- Seals a plastic cover on a cast telescope housing against rain and dust (IP65).
- Housing's rim: a rectangle 62.3 mm wide and 101.9 mm long with rounded corners, from 44.25 mm behind the tilt axis to 57.65 mm in front of it; the wall is about 3.4 mm wide.
- Cover's rim: 2 mm wide, its outer edge flush with the housing's.
- Four screws, measured from the tilt axis along the telescope: 40.2 mm behind it at ±22.5 mm from the middle, and 52.8 mm in front at ±26.5 mm.
- Round each screw a 4.8 mm stop on the cover touches the housing and holds the rims 0.65 mm apart.
- The screw holes lead into the housing, so they must be sealed too.
- The cover is opened for service.
- 6,000 a year: each telescope has two such covers, one above and one below.

The gap is fixed at 0.65 mm, so the thickness decides the squeeze. Closed-cell foam of 1 mm is pressed by 35%. That takes up the waviness of a moulded rim without bending it between four screws.

The band is 2.8 mm wide. It starts just inside the housing's edge, covers nearly all of the cover's 2 mm rim, and still lies on the housing's wall.

A plain frame would leave the screws as leaks. At each one the foam widens into an eye 7.8 mm across that joins the band. Its 5 mm hole slips over the 4.8 mm stop, which also locates the gasket during assembly, and 1.4 mm of foam closes round it.

It is flat and soft, so a steel-rule die cuts it from sheet in one stroke. The same cut fits both covers.

The part in FreeCAD (millimetres):

```python
"""Telescope gasket."""

import FreeCAD as App
import Part
from FreeCAD import Vector

GASKET_T = 1
STOP_D = 4.8
EYE_D = 8.2
SCOPE_X = 31.5
SCOPE_REAR = -45
SCOPE_FRONT = 58
SCOPE_SCREWS = [(s * x, y) for x, y in ((22.5, -40.2), (26.5, 52.8)) for s in (-1, 1)]


def rect(u0, u1, v0, v1, r):
    """A plate of the gasket's thickness with round corners."""
    plate = Part.makeBox(u1 - u0, v1 - v0, GASKET_T, Vector(u0, v0, 0))
    corners = [e for e in plate.Edges if e.BoundBox.ZLength > GASKET_T / 2]
    return plate.makeFillet(r, corners)


def slot(a, b, width):
    """A slot along X between the arc centres a and b, as thick as the gasket."""
    (x0, y), (x1, _) = sorted((a, b))
    r = width / 2
    wire = Part.Wire([
        Part.LineSegment(Vector(x0, y - r, 0), Vector(x1, y - r, 0)).toShape(),
        Part.Arc(Vector(x1, y - r, 0), Vector(x1 + r, y, 0), Vector(x1, y + r, 0)).toShape(),
        Part.LineSegment(Vector(x1, y + r, 0), Vector(x0, y + r, 0)).toShape(),
        Part.Arc(Vector(x0, y + r, 0), Vector(x0 - r, y, 0), Vector(x0, y - r, 0)).toShape(),
    ])
    return Part.Face(wire).extrude(Vector(0, 0, GASKET_T))


def scope_outline(inset=0.0):
    return rect(inset - SCOPE_X, SCOPE_X - inset, SCOPE_REAR + 0.4 + inset, SCOPE_FRONT - inset, max(5 - inset, 2))


outer = scope_outline(0.4)
inner = scope_outline(3.2)
screws = [Part.makeCylinder((STOP_D + 0.2) / 2, GASKET_T, Vector(x, y, 0)) for x, y in SCOPE_SCREWS]
eyes = [slot((x, y), (x * 1.3, y), EYE_D - 0.4) for x, y in SCOPE_SCREWS]

# The eyes stay standing in the opening, around the screws
opening = inner.cut(eyes)

result = outer.cut(opening).cut(screws).removeSplitter()
Part.show(result)
```
